The camera head of our outdoor robot stands on four posts. Around them goes a housing, and this part forms its two sides and back. The posts carry the head, so the part bears only its own weight, a loudspeaker and the weather.

Datum: centre plane, outer face of the back, top of the base plate.
- A flat front plate, 154 wide, closes the housing; its inner face is 162 ahead.
- The top plate is 150 wide and 160 deep, lies between the walls, and its upper face is at 147.
- A hollow sensor wing joins each side between heights 55 and 110, over the full depth. Sensor leads with their plugs pass into it near the front.
- The loudspeaker sits inside the back at height 98, with M4 threads on a 50 mm square and a cone 50 across.

All joints to the plates and wings are permanent and tight. Yearly need: 100.

Sides and back in one piece leave only two open edges to join, so I fold a U from 2 mm 5052, which welds well. Its two bends have a 2 mm inside radius. The sides are longer than the back is wide, so on a press brake the first side would strike the punch before the second bend is square. The U is therefore made on a swing folder, with clamping tools more than 160 high and less than 150 deep, which fit between the sides. The U is 154 wide, 162 deep and 147 high, and the top plate drops in between its walls.

Each side has a cut-out 40 high that runs 100 back from the front edge, with 8 mm corners. It lies inside the wing's 55 mm height, so the weld line round the wing stays whole and plugs pass easily.

For the loudspeaker the back has four 4.5 mm screw holes and nineteen 4 mm holes in two rings round a centre one. Small holes let sound out and keep fingers off the cone. All openings are cut in the flat by laser before folding.

The part in FreeCAD (millimetres):

```python
"""Pedestal body, in the robot's coordinates: ahead is -y, the back's outer face is at y = -86 and the base plate's top at z = 442."""

import math
import FreeCAD as App
import Part
from FreeCAD import Vector

CLEAR = {3: 3.4, 4: 4.5, 5: 5.5, 6: 6.6, 8: 9}
COVER_TOP = 436
BULKHEAD_Y = -86
WHITE_T = 6
PEDESTAL_X, PEDESTAL_FRONT, PEDESTAL_Z, PEDESTAL_TOP, PEDESTAL_T = 77, -250, COVER_TOP + WHITE_T, 589, 2
SONAR_Z = 525
SPEAKER_Z = 540
SPEAKER_PITCH = 50


def polar(r, angle):
    return r * math.cos(math.radians(angle)), r * math.sin(math.radians(angle))


def ring(count, r, start=0):
    return [polar(r, start + 360 * k / count) for k in range(count)]


def corners(dx, dy=None, at=(0, 0)):
    return [(at[0] + i * dx / 2, at[1] + j * (dy or dx) / 2) for i in (-1, 1) for j in (-1, 1)]


def bent_block(x, front, back, z, top, radius):
    """A block from -x to x with its two upright back edges rounded."""
    block = Part.makeBox(2 * x, back - front, top - z, Vector(-x, front, z))
    edges = [e for e in block.Edges if e.BoundBox.ZLength > 1 and abs(e.CenterOfMass.y - back) < 0.01]
    return block.makeFillet(radius, edges)


def drill(shape, points, d):
    """Holes through the back at points (x, z)."""
    tools = [Part.makeCylinder(d / 2, PEDESTAL_T + 2, Vector(x, BULKHEAD_Y + 1, z), Vector(0, -1, 0)) for x, z in points]
    return shape.cut(tools)


SPEAKER_SCREWS = corners(SPEAKER_PITCH, at=(0, SPEAKER_Z))

start = PEDESTAL_FRONT + PEDESTAL_T
outside = bent_block(PEDESTAL_X, start, BULKHEAD_Y, PEDESTAL_Z, PEDESTAL_TOP, 2 * PEDESTAL_T)
inside = bent_block(PEDESTAL_X - PEDESTAL_T, start - 1, BULKHEAD_Y - PEDESTAL_T, PEDESTAL_Z - 1, PEDESTAL_TOP + 1, PEDESTAL_T)
body = outside.cut(inside)

# ways into the wings
way = Part.makeBox(2 * PEDESTAL_X + 2, 200, 40, Vector(-PEDESTAL_X - 1, start - 100, SONAR_Z - 20))
way = way.makeFillet(8, [e for e in way.Edges if e.BoundBox.XLength > 1])
body = body.cut(way)

body = drill(body, SPEAKER_SCREWS, CLEAR[4])
body = drill(body, [(x, SPEAKER_Z + z) for x, z in [(0, 0), *ring(6, 9), *ring(12, 18)]], 4)

result = body.removeSplitter()
Part.show(result)
```
